Three hydraulic cylinders on a lift truck end in eyes, each held between two welded lugs. This part joins them, and one size should serve all three.

- The eye is 30 mm wide with a 25 bore. The lugs are 15 thick, also bored 25, and measure 61 over their outsides.
- The strongest cylinder pushes with 41.6 kN at relief pressure. The eye swings through a few degrees, many times a day.
- The eye should turn on this part, which must not turn in the lugs. A 5 mm high steel stop is welded to one lug's outer face; its side lies 13.3 from the bore's axis.
- Past the other lug there is 18 mm of room. It goes in from the stop's side, where 100 mm is free at assembly. In the finished truck a chain anchor stands 44 mm from that lug at two of the six joints, and counterweight slabs 19 mm from it at a third; nuts hold both.
- Dealers must get it out with hand tools.
- 900 a year.

Bending decides the material. With 41.6 kN the pin sees 20,800 x 15.5 = 322 N m, or 212 MPa on a shank just under 25 mm. Shear is only 43 MPa. Heat-treated 42CrMo4 carries that for many cycles, where mild steel would be near its limit. It is turned from bar and blackened.

The head is 33 mm across and 5 thick, with one flat milled 13 mm from the axis. The flat lies 0.3 from the welded stop, so the pin can't turn and wear the lugs.

At the other end a groove takes a standard 25 mm circlip, which comes off with pliers. It sits 2.1 mm beyond the lug, leaving room for shim rings that take up the welded lugs' tolerance. The pin ends 7.3 past the lug, well inside the 18 available, and is chamfered to find the bores.

With its head the pin is 73.3 long, so it goes in easily at assembly, but it can't come out past the chain anchor or the counterweights. At those three joints a dealer must unbolt and remove these first, the anchor only with the forks set down on blocks and the chain slack.

The part in CadQuery (millimetres):

```python
"""Clevis pin."""

import cadquery as cq

LUG_T = 15
EYE_W = 30
PIN_D = 25
SHIM_T = 2
HEAD_T = 5
HEAD_FLAT = 0.5
CIRCLIPS = {25: (1.2, 23.9, 1.3, 4.4, 3, 2), 40: (1.75, 37.5, 1.85, 6, 4.4, 2.5), 60: (2, 57, 2.15, 7.4, 5.8, 2.5), 120: (4, 124, 4.15, 11, 9.7, 3.5)}

CLEVIS_GRIP = EYE_W + 1 + 2 * LUG_T


def headed_pin(d, grip):
    """A pin with a DIN 471 groove, and room for shim rings before it; z = 0 is under its head."""
    groove, slot = CIRCLIPS[d][1:3]
    r, start, end = d / 2 - 0.03, grip + SHIM_T + 0.1, grip + SHIM_T + slot + 4
    profile = [
        (0, -HEAD_T), (r + 3, -HEAD_T), (r + 4, 1 - HEAD_T), (r + 4, 0), (r, 0),
        (r, start), (groove / 2, start), (groove / 2, start + slot), (r, start + slot),
        (r, end - 1), (r - 1, end), (0, end),
    ]
    flat = (
        cq.Workplane("XY", origin=(d / 2 + HEAD_FLAT, 0, -HEAD_T))
        .box(d / 2 - HEAD_FLAT, 2 * d, HEAD_T, centered=(False, True, False))
    )
    return (
        cq.Workplane("XZ")
        .polyline(profile)
        .close()
        .revolve(360, (0, 0, 0), (0, 1, 0))
        .cut(flat)
    )


result = headed_pin(PIN_D, CLEVIS_GRIP)
```
